A 10.5 mm aluminium bore holds this piston, which drives one jaw of an air gripper over 3.2 mm. The jaw's 3.18 mm pin crosses the bore axis and ends 4.2 mm beyond it; that crossing is the datum. The pin comes in blind through an opening in the bore wall after the piston is in place, so it must be turnable from its outer end. Over the stroke the opening's relieved edges come as far as 5.9 mm from the pin, and no seal may touch them. Fixed parts limit the length to 11.4 mm inward and 10.9 mm outward. Two U-cup seals, 7.5 x 10.5 x 2 mm, hold 7 bar in either direction, which is 60.6 N. The pin may stand a little off centre and slopes by 4 mrad under load. A 5 x 3 mm magnet must travel along for position switches. Dry air, 0 to 60 °C; 4,000 a year.

Acetal runs on the bore without a separate wear band. Turned to 10.3 mm, it has 0.2 mm of play, of which about 0.16 remains at 60 °C. Over its 21.7 mm length that lets it lean 7 mrad, more than the pin's 4.

The seal grooves are 2.4 mm wide and centred 8 mm either side of the pin. Their nearest edges are at 6.8 mm, clear of the opening.

The pin passes through a cross slot 3.3 mm wide along the stroke and 5.7 mm the other way. It bears on the slot's flats, so the piston can float sideways by over 1 mm and only the bore guides it. A 45° funnel leads the pin in, and a slot 1.2 mm wide in the outer end takes a blade to turn the piston.

Both ends are hollow. The magnet is pressed into the bottom of the inner hollow, in a hole 0.1 mm under its size.

The part in FreeCAD (millimetres):

```python
"""Piston. Along z, which points to the outer end; the drive pin enters at the origin, from -y."""

import FreeCAD as App
import Part
from FreeCAD import Vector

BORE = 10.5
PISTON_D, PISTON_CHAMFER = BORE - 0.2, 0.3  # acetal, its own wear band; 0.16 of play is left at 60 C, and it can lean 7 mrad where the pin bends 4
PISTON_IN, PISTON_OUT = 11.2, 10.5  # from the drive pin to the ends; pushed inward as far as it goes, it stands ready for the pin
YOKE_W, YOKE_RUN, YOKE_LEAD = 3.3, 2.4, 1.2  # the drive pin bears on the flats of a cross slot, so the piston floats sideways
CLOCK_W, CLOCK_DEPTH = 1.2, 0.6  # a blade in the outer end turns that slot toward the jaw
GROOVE_D, GROOVE_W, GROOVE_X = 7.5, 2.4, 8.0  # for U-cups 7.5 x 10.5 x 2, each open toward its air
MAGNET_D, MAGNET_T, MAGNET_PRESS, HOLLOW_X = 5.0, 3.0, -0.1, 3.6
HOLLOW_D, HOLLOW_MOUTH = MAGNET_D + 0.1, MAGNET_D + 0.7


def slot(run, width, y):
    """Outline of a slot along x, centred on the y axis."""
    a, r = run / 2, width / 2
    return Part.Wire([
        Part.LineSegment(Vector(-a, y, r), Vector(a, y, r)).toShape(),
        Part.Arc(Vector(a, y, r), Vector(a + r, y, 0), Vector(a, y, -r)).toShape(),
        Part.LineSegment(Vector(a, y, -r), Vector(-a, y, -r)).toShape(),
        Part.Arc(Vector(-a, y, -r), Vector(-a - r, y, 0), Vector(-a, y, r)).toShape(),
    ])


# half section: radius and z
r, groove_r, hollow_r = PISTON_D / 2, GROOVE_D / 2, HOLLOW_D / 2
mouth_r, magnet_r = HOLLOW_MOUTH / 2, (MAGNET_D + MAGNET_PRESS) / 2
lead = mouth_r - hollow_r
points = [
    # inner hollow, with the magnet's seat at its end
    (0, -HOLLOW_X),
    (magnet_r, -HOLLOW_X),
    (magnet_r, -HOLLOW_X - MAGNET_T),
    (hollow_r, -HOLLOW_X - MAGNET_T),
    (hollow_r, -PISTON_IN + lead),
    (mouth_r, -PISTON_IN),
    # outside, with the two grooves
    (r - PISTON_CHAMFER, -PISTON_IN),
    (r, -PISTON_IN + PISTON_CHAMFER),
    (r, -GROOVE_X - GROOVE_W / 2),
    (groove_r, -GROOVE_X - GROOVE_W / 2),
    (groove_r, -GROOVE_X + GROOVE_W / 2),
    (r, -GROOVE_X + GROOVE_W / 2),
    (r, GROOVE_X - GROOVE_W / 2),
    (groove_r, GROOVE_X - GROOVE_W / 2),
    (groove_r, GROOVE_X + GROOVE_W / 2),
    (r, GROOVE_X + GROOVE_W / 2),
    (r, PISTON_OUT - PISTON_CHAMFER),
    (r - PISTON_CHAMFER, PISTON_OUT),
    # outer hollow
    (mouth_r, PISTON_OUT),
    (hollow_r, PISTON_OUT - lead),
    (hollow_r, HOLLOW_X),
    (0, HOLLOW_X),
]
profile = Part.makePolygon([Vector(x, 0, z) for x, z in points + points[:1]])
piston = Part.Face(profile).revolve(Vector(0, 0, 0), Vector(0, 0, 1), 360)

# cross slot, with a funnel for the pin
yoke = Part.Face(slot(YOKE_RUN, YOKE_W, -BORE / 2)).extrude(Vector(0, BORE, 0))
piston = piston.cut(yoke)
funnel = Part.makeLoft([
    slot(YOKE_RUN, YOKE_W + 2 * YOKE_LEAD, -BORE / 2),
    slot(YOKE_RUN, YOKE_W, -BORE / 2 + YOKE_LEAD),
], True, True)
piston = piston.cut(funnel)

# slot for the fitter's blade
piston = piston.cut(Part.makeBox(BORE, CLOCK_W, CLOCK_DEPTH, Vector(-BORE / 2, -CLOCK_W / 2, PISTON_OUT - CLOCK_DEPTH)))

result = piston
Part.show(result)
```
